- Job: close the underside of a turbomolecular pump's base against vacuum, pass the base's heat to a water-cooled plate below, and carry the electrical feedthrough.
- Datum: the base's downward sealing face and the pump axis. Angles run anticlockwise from east, seen from above.
- Base: open inside 250 mm diameter; recess 301 mm across and 3 mm deep round the cover; face groove with a 257 × 3 mm O-ring. At radius 141.5 mm it has eight M4 threads, 16° either side of north, east, south and west, and six M10 threads at ±55°, ±116° and ±144°.
- Cold plate: flat, 8 mm below the datum, bedded in heat paste. M10 screws come up through it.
- Feedthrough: M32, 18.5 mm east and 97 mm north. Its flange seals on the vacuum side with an O-ring; its nut, 38 mm across flats, sits below, over a 50 mm opening in the cold plate.
- Load: 0.1 MPa from below.
- Mildly corrosive gas inside.
- Quantity: 400 a year.

Heat and vacuum both ask for a flat aluminium plate. This one is 6061-T6, laser-cut to 300 mm, faced on both sides to 8 mm and nickel plated against the process gas.

- **Top face:** left plain, because both O-rings have their grooves in the neighbours and only need a smooth, flat face here.
- **Underside:** two crossed channels, 63 mm wide and 3 mm deep, leave four lands that lie in the heat paste. A rounded pocket widens one channel round the feedthrough, so its nut has room and bears on the 5 mm floor.
- **Strength:** taken as 5 mm thick all over and freely supported at radius 125 mm, the plate sees 1.24 × 0.1 × (125/5)² = 78 MPa. The alloy yields at about 275 MPa, which leaves a margin for the feedthrough's 32.4 mm hole.
- **Screws:** the eight M4 heads are countersunk flush in the lands. A proud head would hold the cover off the cold plate. Six 10.5 mm holes let the M10 screws through to the base.

The model, in CadQuery:

```python
"""Bottom cover, from its underside at z = 0 up to the base's sealing face at z = 8; x points east and y north."""

from math import cos, radians, sin
import cadquery as cq

CLEAR = {3: 3.4, 4: 4.5, 6: 6.6, 10: 10.5}  # clearance holes


def polar(r, angle):
    return r * cos(radians(angle)), r * sin(radians(angle))


def circle_of(r, count, start=0):
    return [polar(r, start + 360 * k / count) for k in range(count)]


BASE_R = 160
COVER_T = 8
COVER_R = 150
COVER_SCREWS = circle_of(141.5, 4, 16) + circle_of(141.5, 4, 74)
DUCT_W, DUCT_H = 63, 3  # crossed ducts under the cover; the four lands between them lie on the cold plate in heat paste
FEED_AT = (18.5, 97)
FEED_D = 32
MOUNTS = [polar(141.5, side * angle) for angle in (55, 116, 144) for side in (-1, 1)]  # M10, for the torque of a rotor crash

ducts = (
    cq.Workplane("XY")
    .rect(2 * BASE_R, DUCT_W)
    .extrude(DUCT_H)
    .union(cq.Workplane("XY").rect(DUCT_W, 2 * BASE_R).extrude(DUCT_H))
    .union(cq.Workplane("XY").center(*FEED_AT).circle(DUCT_W / 2).extrude(DUCT_H))  # room for the feedthrough's nut
)

underside = cq.Workplane("XY").transformed(rotate=(180, 0, 0))  # looks down, with y reversed

cover = (
    cq.Workplane("XY")
    .circle(COVER_R)
    .extrude(COVER_T)
    .cut(ducts)
    .faces(">Z")
    .workplane(origin=(0, 0, COVER_T))
    .pushPoints([FEED_AT])
    .hole(FEED_D + 0.4)
    .pushPoints(MOUNTS)
    .hole(CLEAR[10])
    .copyWorkplane(underside)
    .pushPoints([(x, -y) for x, y in COVER_SCREWS])
    .cskHole(CLEAR[4], 2 * 1.12 * 4, 90)
)

result = cover
```
